Between the stainless housing of a food-plant motor and its screwed cover lies a seam 1 mm wide, and this ring has to close it against hot jets and caustic at up to 95 °C, flush with the 81.5 mm outside of both. Taking the cover's sealing face as datum, the cover has a groove 75 mm across that runs 4.8 mm forward to a 77.3 mm collar; the housing's end face stands at 1 mm, and its mouth is 77.5 mm across, flared to 78.3 mm at the edge. The cover turns as it is screwed home, metal stops fix the seam, and 1,000 rings a year are needed.

A plain flat ring would seal only in the seam and could be dragged out as the cover turns. I give it an L section: a band in the seam and a leg in the mouth, so two faces seal, and the leg keeps the ring captive in the groove.

The band is 1.3 mm thick and is squeezed to 1 mm, which is 23%. The leg is 1.55 mm thick in a gap of 1.25 mm, or 19%. With the ring's back on the datum it ends at 3.15 mm and leaves 1.65 mm of groove free, since rubber needs somewhere to go when it is squeezed and warm. Its tip tapers to find the mouth.

The band is moulded 81 mm across, and the squeeze brings it out to the seam's edge. At 81.5 mm, 1.6 mm of its width would lie between the metal faces. About half of what the squeeze displaces goes outward, 0.3 x 1.6 / 2 = 0.24 mm² in a seam 1 mm wide, so the rubber would stand about 0.25 mm proud. At 81 mm that width is 1.35 mm, and the rubber moves out 0.3 x 1.35 / 2 = 0.2 mm of the 0.25 mm that it has, which is flush within 0.05 mm.

The rubber is peroxide-cured EPDM. Silicone bears the heat and stretches the 3% needed to pass the collar, but caustic at 95 °C breaks it down; this EPDM bears both and stretches as far. Mineral grease swells it and must be kept off, so the anti-seize paste on the cover's thread must be a food-grade one without mineral oil. The ring is blue, which shows up in food. The ring is pressed in a mould that parts at its flat back.

The model, in CadQuery:

```python
"""Cover seal, of blue peroxide-cured EPDM. L section, captive in the cover's groove: its band fills the seam, and its leg seals radially in the housing's mouth.
z = 0 is the cover's sealing face. The band is drawn unsqueezed, so it runs 0.15 mm past each face of the seam."""

import cadquery as cq

LEAD_IN = 0.5  # length of the taper at the leg's tip, and the radius where it starts
EDGE = 0.3  # the leg's tip ends this far inside the collar's rim
REAR_D = 81.5
BAND_D = REAR_D - 0.5  # as moulded; the squeeze brings it out flush
MOUTH_D = 77.5
SEAM = 1
STOP_D = MOUTH_D - 0.2
COVER_GROOVE_D = 75
COVER_SEAL_T, COVER_SEAL_LEG_D, COVER_SEAL_L = 1.3, 78.1, 3  # squeezed 23% in the seam and 19% in the mouth


squeeze = (COVER_SEAL_T - SEAM) / 2
seal = (
    cq.Workplane("XZ")
    .polyline([
        (COVER_GROOVE_D / 2, -squeeze), (BAND_D / 2, -squeeze), (BAND_D / 2, SEAM + squeeze), (COVER_SEAL_LEG_D / 2, SEAM + squeeze),
        (COVER_SEAL_LEG_D / 2, COVER_SEAL_L - LEAD_IN), (STOP_D / 2 - EDGE, COVER_SEAL_L), (COVER_GROOVE_D / 2, COVER_SEAL_L)])
    .close()
    .revolve(360, (0, 0, 0), (0, 1, 0))
    .edges(cq.selectors.NearestToPointSelector((0, 0, COVER_SEAL_L - LEAD_IN)))  # the circle where the taper starts
    .fillet(LEAD_IN)
)

result = seal
```
